Two of these carry the front bumper of a floor scrubber, one on each side, so 1,000 are needed a year.

The bumper's steel plate lies level. Its top face is 149 mm below the flat underside of the chassis floor, to which the hanger is welded. Two M8 screws, 34 mm apart fore and aft, come up through the plate and take lock nuts on top. The bumper must come off after a knock.

If the machine drives against a wall at full torque it pushes with 1,600 N, shared by the two hangers, straight backward at plate level. Side knocks are much lighter. The area is splashed with dirty water.

A backward push at the end of a 150 mm leg is a bending problem, so the plate stands edge-on to the push. The leg is 60 mm long fore and aft and 6 mm thick. 800 N × 152 mm = 122 N m on 3,600 mm³ gives 34 MPa. Turned a quarter, the same plate would see ten times that.

One bend at the bottom makes a 52 mm foot that lies on the bumper plate. Its two 9 mm holes are 36 mm from the leg's outer face, clear of the bend's 8 mm inside radius, with room for the nuts.

Mild steel S235 is laser cut, bent once and welded to the floor, then coated with the frame. The price of this direction is a leg that is soft sideways, which the lighter side knocks allow.

The part in CadQuery (millimetres):

```python
"""Bumper hanger. z = 0 is the foot's underside, on the bumper plate, and the chassis floor is at z = 149; y = 0 is the leg's outer face.
FLOOR_Z (the floor's underside) and BUMPER_Z (the middle of the bumper plate) are heights above the ground."""

import cadquery as cq


def grid(xs, ys):
    return [(x, y) for x in xs for y in ys]


def pair(half, middle=0):
    return middle - half, middle + half


CLEAR = {3: 3.4, 4: 4.5, 5: 5.5, 6: 6.6, 8: 9, 10: 11}  # clearance holes
BEND = {1.5: 2, 2: 2.5, 3: 4, 4: 5, 5: 6, 6: 8, 8: 10, 10: 20}  # inside radius for each thickness
FLOOR_Z = 298
BUMPER_Z = 146
BUMPER_T = 6
BUMPER_BOLTS = grid(pair(17), [36])

t = 6
height = FLOOR_Z - BUMPER_Z - BUMPER_T / 2
outside = BEND[t] + t  # outside radius of the bend

hanger = (
    cq.Workplane("YZ")
    .moveTo(0, height)
    .lineTo(0, outside)
    .tangentArcPoint((outside, 0), relative=False)
    .lineTo(52, 0)
    .lineTo(52, t)
    .lineTo(outside, t)
    .tangentArcPoint((t, outside), relative=False)
    .lineTo(t, height)
    .close()
    .extrude(30, both=True)
)

bolt_holes = cq.Workplane("XY").pushPoints(BUMPER_BOLTS).circle(CLEAR[8] / 2).extrude(12, both=True)

result = hanger.cut(bolt_holes)
```
